We need the rear end of a robot's counterbalance cylinder: it closes the barrel and hangs the cylinder on its pivot.

Datum is the pivot bearing's centre, with x toward the barrel. The bearing is a sealed spherical roller type, 80 mm outside and 28 mm wide, with a grease groove. A casting stands 26 mm to one side of its mid-plane, out to 42 mm radius, and a pin's head 26 mm to the other. The barrel is 76 mm outside and ends at x = 74; its O-ring lies within its last 8 mm. Four M12 tie rods, at ±33 mm both ways, are each preloaded to 45 kN. The hexagon on the piston's back, 41 mm over its corners, comes back to x = 62.

The pull along x is 41 kN in slow work, 50 kN in quick strokes at 20 °C and 58 kN at 55 °C, and 72 kN at worst, while the cylinder swings through 24°. The barrel's rear room must breathe through an M5 filter, and the bearing takes an M6 grease nipple. Dust and spray are normal; 400 a year.

One block does both jobs, so no joint lies between tie rods and pivot. I mill it from bright C45 flat bar, 110 x 90 mm, whose outer faces can stay as they are.

The eye is 44 mm thick, which leaves 4 mm to the neighbour on each side. Its bore holds the bearing between a shoulder and a circlip. Beside the bore 15 mm of steel remains, about 1,370 mm² for both sides at the circlip groove, so 72 kN makes 53 MPa.

Toward the barrel the block widens to a flange 90 mm across and 27 mm thick. The tie rods screw into its 27 mm of thread beside the eye. A 10 mm deep seat takes the barrel and its O-ring, and a 43 mm recess, 14 mm deeper, takes the piston's hexagon with 2 mm to spare.

The M5 breather hole runs out through the flange past the eye. The grease hole enters from the side, away from the loaded part of the bore.

The part in CadQuery (millimetres):

```python
"""Balancer rear eye."""

import cadquery as cq

RING_FIT = 0.015
LEAD_IN = 1
CIRCLIPS = {30: (28.6, 1.6, 1.5, 3.5), 40: (37.5, 1.85, 1.75, 4.4), 80: (83.5, 2.65, 2.5, 7)}  # DIN 471 and 472: groove, its width, thickness, breadth
EYE_BEARING = (40, 80, 28)
EYE_W, EYE_SHOULDER = 44, 73
BARREL = (76, 60)
BARREL_FROM = 74
BARREL_SEAT = 10
BLOCK_W, REAR_EYE_D, REAR_FLANGE = 90, 110, 27
TIE_AT = 33
HEXAGON_RECESS = (43, 14)
NIPPLE = (6, 1, 5.5)
VENT_AT = 28

TIES = [(x, y) for x in (-TIE_AT, TIE_AT) for y in (-TIE_AT, TIE_AT)]


def rod(d, z0, z1):
    return cq.Workplane("XY", origin=(0, 0, z0)).circle(d / 2).extrude(z1 - z0)


def seat(d, depth):
    """A bored seat with its lead-in, from z = 0 down."""
    return (
        cq.Workplane("XZ")
        .polyline([(0, 0), (d / 2 + LEAD_IN, 0), (d / 2, -LEAD_IN), (d / 2, -depth), (0, -depth)])
        .close()
        .revolve(360, (0, 0, 0), (0, 1, 0))
    )


def eye_bore(body):
    """The bearing lies between a shoulder and a circlip."""
    _, d, w = EYE_BEARING
    groove, wide, *_ = CIRCLIPS[d]
    return (
        body.cut(seat(d - RING_FIT, (EYE_W + w) / 2).translate((0, 0, EYE_W / 2)))
        .cut(rod(EYE_SHOULDER, -EYE_W / 2, 0))
        .cut(rod(groove, w / 2, w / 2 + wide))
    )


face = BARREL_FROM + BARREL_SEAT
part = (
    cq.Workplane("XY")
    .circle(REAR_EYE_D / 2)
    .extrude(EYE_W / 2, both=True)
    .union(cq.Workplane("XY").box(face, REAR_EYE_D, EYE_W).translate((face / 2, 0, 0)))
    .union(cq.Workplane("XY").box(REAR_FLANGE, REAR_EYE_D, BLOCK_W).translate((face - REAR_FLANGE / 2, 0, 0)))
)
part = eye_bore(part)
part = part.cut(seat(BARREL[0], BARREL_SEAT).rotate((0, 0, 0), (0, 1, 0), 90).translate((face, 0, 0)))

# hexagon recess and vent, from the floor of the barrel's seat
part = (
    part.copyWorkplane(cq.Workplane("YZ", origin=(BARREL_FROM, 0, 0)))
    .pushPoints([(0, 0)])
    .hole(*HEXAGON_RECESS)
    .pushPoints([(0, VENT_AT)])
    .hole(5, REAR_FLANGE - BARREL_SEAT)
)

# ties
part = part.copyWorkplane(cq.Workplane("YZ", origin=(face, 0, 0))).pushPoints(TIES).hole(12, REAR_FLANGE)

# grease hole: it meets the groove round its bearing, on the side that carries no load
thread = NIPPLE[2] + 2
part = (
    part.copyWorkplane(cq.Workplane("ZX", origin=(12, REAR_EYE_D / 2, 0)))
    .pushPoints([(0, 0)])
    .cboreHole(NIPPLE[0] - NIPPLE[1], NIPPLE[0], thread, thread + 12)
)

result = part
```
